We need a housing behind a robot's base where the cabinet's cables arrive. Datum: the centre of the base's flat rear face, X across, Y up.

- Base: a face 128 × 100 mm, four M6 threads on 106 × 76 mm, an M5 earth thread at X 53, and a cable opening of 84 × 86 mm in the middle.
- Harness: leaves through an M50 cable gland at the centre, whose lock nut is 60 mm across flats and sits inside.
- Outer side: a 2 mm steel plate, 404 × 116 mm, carries the sockets. Its M4 clearance holes are at X 0, ±95 and ±190 with Y ±53.5, and at X ±197.5 with Y 0.
- Inside: a 90 × 70 mm circuit board at X 128, held by four M3 on 80 × 60 mm, clear of the wall.

Leads turn inside, so leave 45 mm behind the plate. The hall is dusty and adhesive drips. 400 a year.

The box must link a long plate to a small base face, keep dust out and give the leads room. At 400 a year a sand casting in A356 gives walls, board bosses and screw rim in one piece, with no welds to seal.

It is 404 × 116 × 58 mm with an 8 mm floor, which leaves 50 mm inside. The walls are about 6 mm, but the rim is 14 mm wide for its first 10 mm, so that twelve M4 threads 7 mm deep and a gasket fit side by side. It then slopes back to the thin wall.

Both faces are milled. Each has a 2 mm deep seat for 3 mm foam, so the foam is squeezed by a third when metal meets metal. The rear seat runs outside the four M6 holes, the earth hole and the 50.5 mm gland hole, so one gasket closes them all. Four bosses lift the board 4 mm off the floor.

The part in CadQuery (millimetres):

```python
"""Connector box. The origin is the middle of its rim, on which the plate lies, 58 mm behind the brief's datum; X and Y run as in the brief, and Z points to the base."""

import cadquery as cq

PITCH = {3: 0.5, 4: 0.7, 5: 0.8, 6: 1, 8: 1.25, 10: 1.5, 12: 1.75, 16: 2}
CLEAR = {3: 3.4, 4: 4.5, 5: 5.5, 6: 6.6, 8: 9, 10: 11, 12: 13.5, 16: 18}
DRAFT = 1.5

FOAM_SEAT = (6, 2)
DUCT_SCREWS = (106, 76)
BOX = (404, 116, 58)
BOX_CORNER = 6
BOX_WALL, BOX_FLOOR, BOX_RIM, BOX_SCREW_EDGE, BOX_SCREW_PITCH = 6, 8, (14, 10), 4.5, 95
BOX_GASKET, DUCT_GASKET = (388, 100, 12), (126, 98, 9)  # the outer walls of their seats, under the plate and against the base
LOOM_GLAND = (50, 57, 38)
BASE_EARTH_AT = (53, 0)
BOARD_SCREWS = (80, 60)
BOARD_AT = 128
BOARD_BOSS = (9, 4)


def grid(size, at=(0, 0)):
    return [(at[0] + i * size[0] / 2, at[1] + j * size[1] / 2) for i in (1, -1) for j in (1, -1)]


def rounded_block(size, inset, z, high):
    """A block on a rectangle (long, wide, corner), set in from its edge."""
    long, across, corner = size
    return (
        cq.Workplane("XY", origin=(0, 0, z))
        .box(long - 2 * inset, across - 2 * inset, high, centered=(True, True, False))
        .edges("|Z")
        .fillet(corner - inset)
    )


def tapped(spots, z, d, depth):
    """Tapped holes that run up from z, each with its tap drill below the thread."""
    core, bottom = round(d - PITCH[d], 1), depth + 2 * PITCH[d]
    return (
        cq.Workplane("XY", origin=(0, 0, z))
        .pushPoints(spots)
        .circle(core / 2)
        .extrude(bottom)
        .pushPoints(spots)
        .circle(d / 2)
        .extrude(depth)
    )


def drilled(spots, d):
    """Clearance holes through the floor, from the back."""
    return cq.Workplane("XY", origin=(0, 0, BOX[2])).pushPoints(spots).circle(d / 2).extrude(-(BOX_FLOOR + 1))


BOX_INSIDE = BOX[2] - BOX_FLOOR
BOX_STOCK = 2.5
BOX_SCREWS = [
    *[(k * BOX_SCREW_PITCH, side * (BOX[1] / 2 - BOX_SCREW_EDGE)) for side in (1, -1) for k in range(-2, 3)],
    *[(side * (BOX[0] / 2 - BOX_SCREW_EDGE), 0) for side in (1, -1)],
]
BOARD_SPOTS = grid(BOARD_SCREWS, (BOARD_AT, 0))


def box_outline(inset, z=0):
    return (
        cq.Sketch()
        .rect(BOX[0] - 2 * inset, BOX[1] - 2 * inset)
        .vertices()
        .fillet(BOX_CORNER)
        .reset()
        .moved(cq.Location((0, 0, z)))
    )


# Cast blank, with stock on the rim and the back
blank = (
    cq.Workplane("XY", origin=(0, 0, -BOX_STOCK))
    .placeSketch(box_outline(0))
    .extrude(BOX[2] + 2 * BOX_STOCK, taper=DRAFT)
    .faces(">Z")
    .edges()
    .fillet(3)
)

# Room inside, less the bosses for the board
(rim, high), (boss, rise) = BOX_RIM, BOARD_BOSS
room = (
    cq.Workplane("XY")
    .placeSketch(
        box_outline(rim, -BOX_STOCK - 1),
        box_outline(rim, high),
        box_outline(BOX_WALL + 0.5, high + rim - BOX_WALL),
        box_outline(BOX_WALL + 1.5, BOX_INSIDE),
    )
    .loft(ruled=True)
    .faces(">Z")
    .edges()
    .fillet(3)
)
board_boss = (
    cq.Workplane("XZ")
    .polyline([(0, 0), (boss / 2, 0), ((boss + 1) / 2, rise - 2), ((boss + 7) / 2, rise + 1), (0, rise + 1)])
    .close()
    .revolve(360, (0, 0), (0, 1))
    .faces("<Z")
    .edges()
    .fillet(1)
)
for x, y in BOARD_SPOTS:
    room = room.cut(board_boss.translate((x, y, BOX_INSIDE - rise)))

box = blank.cut(room)

# Rim
box = box.cut(cq.Workplane("XY").box(BOX[0] + 8, BOX[1] + 8, 4, centered=(True, True, False)).translate((0, 0, -4)))
# Plate gasket: a rebate that is open to the inside
box = box.cut(rounded_block(BOX_GASKET, 0, 0, FOAM_SEAT[1]))
# Plate screws
box = box.cut(tapped(BOX_SCREWS, 0, 4, 7))
# Board screws
box = box.cut(tapped(BOARD_SPOTS, BOX_INSIDE - BOARD_BOSS[1], 3, 6))
# Back
box = box.cut(cq.Workplane("XY").box(BOX[0] + 8, BOX[1] + 8, 4, centered=(True, True, False)).translate((0, 0, BOX[2])))
# Duct gasket: a groove
seat_floor = BOX[2] - FOAM_SEAT[1]
box = box.cut(
    rounded_block(DUCT_GASKET, 0, seat_floor, FOAM_SEAT[1]).cut(
        rounded_block(DUCT_GASKET, FOAM_SEAT[0], seat_floor, FOAM_SEAT[1])
    )
)
# Duct screws
box = box.cut(drilled(grid(DUCT_SCREWS), CLEAR[6]))
# Earth screw
box = box.cut(drilled([BASE_EARTH_AT], CLEAR[5]))
# Gland hole
box = box.cut(drilled([(0, 0)], LOOM_GLAND[0] + 0.5))

result = box
```
